A compression spring helps to hold up a robot's arm. This part contains the spring and swings as the arm moves. Distances run along its length from the swing axis. The spring, 126 mm across, bears 62 mm behind that axis. A 137.8 mm piston slides between 217 and 357 mm in front of it. A cap with a 137.9 mm spigot and eight M6 screws on a 153 mm circle closes the front at 365 mm. Two 36 mm pins, pressed 21 mm deep, form the swing axis; the brackets that carry them stand 192 mm apart, with a 2 mm thrust washer at each side. The spring pushes with up to 9.4 kN. The air is dusty and hot. One per robot makes 300 a year.

A pot with a closed end and two side bosses is a natural casting: ductile iron, sand cast round one core. The spring pushes on the end and the pins hold the sides, so only the short wall between them is pulled. At 84 mm outside and 66 mm inside radius that is 9,400 / 8,480 mm² = 1.1 MPa; the walls are set by casting and threads.

Only the piston's stretch is bored, to 138 mm from the mouth down to 213 mm. That is 4 mm past the piston's last place. Behind it the cored room stays raw at 132 mm, 3 mm clear of the spring all round.

The side bosses are faced 188 mm apart, for the washers. Their 36 mm bores stop 6 mm short of the room. The rim thickens to 84 mm radius round the cap's M6 threads. A small plain boss stands on one side.

The mould parts along the pot, square to the pins, so the outside of the closed end has no recess: one 84 mm across and only 3 mm deep would lock the pattern in the sand, or need a second core. Instead the end slopes outward, from 82 mm behind the swing axis at its edge to 84 mm at the middle. The pattern draws freely, and one core is enough.

CAD program (build123d, mm):

```python
"""Balancer housing."""

import math
from collections import defaultdict
from build123d import *

def polar(radius, angle, about=(0, 0)):
    return about[0] + radius * math.cos(math.radians(angle)), about[1] + radius * math.sin(math.radians(angle))


def circle_of(radius, count, first=0):
    return [polar(radius, first + 360 * k / count) for k in range(count)]


CENTRE = (0, 0)
STOCK, DRAFT, LEAD_IN, RELIEF = 3, 1.5, 0.6, 2
PITCH = {3: 0.5, 4: 0.7, 5: 0.8, 6: 1, 8: 1.25, 10: 1.5, 12: 1.75, 16: 2, 20: 2.5, 24: 3}
HUB_DOWEL = 20
TRUNNION_SEAT = 36
BALANCER_HALF = 95
BALANCER_SHELL = [(0, -84), (84, -82, 14), (84, 55, 6), (81, 62, 6), (81, 335, 6), (84, 342, 6), (84, 368), (0, 368)]  # the closed end slopes to its middle, so the pattern draws
BALANCER_BORE = 138
BALANCER_FLOOR = -62
BALANCER_MOUTH = 365
BORE_END = 213  # 4 past the piston's last place
BALANCER_SCREWS = circle_of(76.5, 8, 22.5)
RIGHT = Plane.XZ
AHEAD = Plane.YZ


def closed(arcs):
    """The face inside arcs (start, middle, end) and the straight lines between them."""
    edges = []
    for arc, following in zip(arcs, arcs[1:] + arcs[:1]):
        if math.dist(arc[0], arc[2]) > 1e-6:
            edges.append(Edge.make_three_point_arc(*arc))
        if math.dist(arc[2], following[0]) > 1e-6:
            edges.append(Edge.make_line(arc[2], following[0]))
    return Face(Wire(edges))


def rounded(corners):
    """A polygon of corners (x, y) or (x, y, radius)."""
    if sum(a[0] * b[1] - b[0] * a[1] for a, b in zip(corners, corners[1:] + corners[:1])) < 0:
        corners = corners[::-1]
    arcs = []
    for before, here, after in zip(corners[-1:] + corners[:-1], corners, corners[1:] + corners[:1]):
        at, radius = Vector(here[:2]), sum(here[2:])
        back, on = (Vector(before[:2]) - at).normalized(), (Vector(after[:2]) - at).normalized()
        half = math.radians(back.get_angle(on)) / 2
        ways = (back / math.tan(half), (back + on).normalized() * (1 / math.sin(half) - 1), on / math.tan(half)) if radius else [Vector()] * 3
        arcs.append([tuple(at + way * radius) for way in ways])
    return closed(arcs)


def disc(d, at=CENTRE):
    return Face(Wire.make_circle(d / 2, Plane((*at, 0))))


def prism(outline, z0, z1):
    return Solid.extrude(Pos(0, 0, z0) * outline, (0, 0, z1 - z0))


def slab(outline, z0, z1, edge=0, taper=DRAFT):
    """A cast body that narrows from z0 to z1, where its edge is rounded."""
    with BuildPart(mode=Mode.PRIVATE) as body:
        add(prism(outline, z0, z1))
        if taper:
            draft([f for f in body.faces() if abs(f.normal_at().Z) < 0.5], Plane((0, 0, z0), z_dir=(0, 0, z1 - z0)), taper)
        if edge:
            fillet(body.faces().sort_by(Axis.Z)[-1 if z1 > z0 else 0].edges(), edge)
    return body.part.solid()


def pillow(outline, half, edge, middle=0, taper=DRAFT):
    """Two slabs back to back, parted in the middle."""
    return slab(outline, middle, middle + half, edge, taper).fuse(slab(outline, middle, middle - half, edge, taper)).clean()


def spun(profile):
    """A body turned about z from corners (radius, z) or (radius, z, fillet)."""
    return Solid.revolve(Plane.XZ * rounded(profile), 360, Axis.Z)


def note(piece, kind, **sizes):
    piece.features[kind].append(sizes)


def cut_holes(piece):
    """The holes that have been set out on a piece are cut in one go."""
    tools = piece.features.pop("uncut", [])
    if tools:
        add([seat * hole["tool"] for hole in tools for seat in hole["planes"]], mode=Mode.SUBTRACT)


def finished(piece):
    with piece:
        cut_holes(piece)
    part = piece.part
    part.features = piece.features
    return part


def hollow(piece, *rooms):
    """Ends the outside of a casting, and takes its cored rooms out."""
    note(piece, "casting", skin=piece.part, rooms=rooms)
    for room in rooms:
        add(room, mode=Mode.SUBTRACT)


def seat_plane(plane, at, z, outward):
    return Plane(plane.from_local_coords((*at, z)), plane.x_dir, plane.z_dir * math.copysign(1, outward))


def face(piece, plane, outline, z, stock=STOCK):
    """Mills a face at z; the stock's sign is the side that it looks to."""
    cut = plane * prism(outline, z, z + stock + math.copysign(1, stock))
    note(piece, "face", plane=seat_plane(plane, CENTRE, z, stock), outline=plane * Pos(0, 0, z) * outline, stock=abs(stock))
    add(cut, mode=Mode.SUBTRACT)


def bore(piece, plane, at, mouth, *steps, cored=True):
    """A stepped bore from its mouth inward: (diameter, floor), ... A cored one keeps a cast relief under its last floor."""
    seat = seat_plane(plane, at, mouth, mouth - steps[0][1])
    steps = [(d, abs(mouth - floor)) for d, floor in steps]
    cut, core, above = [(0, 0), (steps[0][0] / 2 + LEAD_IN, 0)], [(0, STOCK + 1)], 0
    for k, (d, depth) in enumerate(steps):
        cut += [(d / 2, -above if k else -LEAD_IN), (d / 2, -depth)]
        core += [(d / 2 - STOCK, core[-1][1]), (d / 2 - STOCK, STOCK - depth)]
        above = depth
    core[-1] = (core[-1][0], -above - RELIEF)
    relief = [(core[-1][0], -above), core[-1]] if cored else []
    note(piece, "bore", plane=seat, steps=steps, core=seat * spun(core + [(0, core[-1][1])]) if cored else None)
    add(seat * spun(cut + relief + [(0, (cut + relief)[-1][1])]), mode=Mode.SUBTRACT)


def drill(piece, plane, spots, z0, z1, d, kind="drilled", pitch=None):
    """Holes from z0 to z1: drilled, reamed, flat (a counterbore) or tapped (z1 ends the thread)."""
    depth, pitch = abs(z1 - z0), (pitch or PITCH[d]) if kind == "tapped" else 0
    pilot = {"tapped": round(d - pitch + 0.01, 1), "reamed": d - (0.2 if d <= 13 else 0.5)}.get(kind, d)
    drilled = depth + {"tapped": 2.5 * pitch, "reamed": 0.5 * (d <= HUB_DOWEL)}.get(kind, 0)
    point = 0 if kind == "flat" else pilot / 2 / math.tan(math.radians(59))
    tool = spun([(0, 0), (d / 2, 0), (d / 2, -depth)] + [(pilot / 2, -z) for z in sorted({depth, drilled})] * (pilot < d) + [(0, -drilled - point)])
    seats = [seat_plane(plane, at, z0, z0 - z1) for at in spots]
    note(piece, "holes", planes=seats, d=d, depth=depth, how=kind, pitch=pitch, pilot=pilot, drilled=drilled, point=point)
    note(piece, "uncut", planes=seats, tool=tool)


def tap(piece, plane, spots, z0, z1, d, pitch=None):
    drill(piece, plane, spots, z0, z1, d, "tapped", pitch)


with BuildPart() as p:
    p.features = defaultdict(list)
    add(spun(BALANCER_SHELL))
    add(RIGHT * pillow(disc(80), BALANCER_HALF + 2, 0))
    add(AHEAD * spun([(0, -60), (28, -60), (25, -91, 5), (0, -93)]))
    hollow(p, spun([(0, BALANCER_FLOOR), (BALANCER_BORE / 2 - STOCK, BALANCER_FLOOR, 2), (BALANCER_BORE / 2 - STOCK, BALANCER_MOUTH + 120), (0, BALANCER_MOUTH + 120)]))
    face(p, Plane.XY, disc(175), BALANCER_MOUTH)
    bore(p, Plane.XY, CENTRE, BALANCER_MOUTH, (BALANCER_BORE, BORE_END), cored=False)
    tap(p, Plane.XY, BALANCER_SCREWS, BALANCER_MOUTH, BALANCER_MOUTH - 17, 6)
    for side in (1, -1):
        face(p, RIGHT, disc(80), side * (BALANCER_HALF - 1), side * STOCK)
        bore(p, RIGHT, CENTRE, side * (BALANCER_HALF - 1), (TRUNNION_SEAT, side * 72), cored=False)

result = finished(p)
```
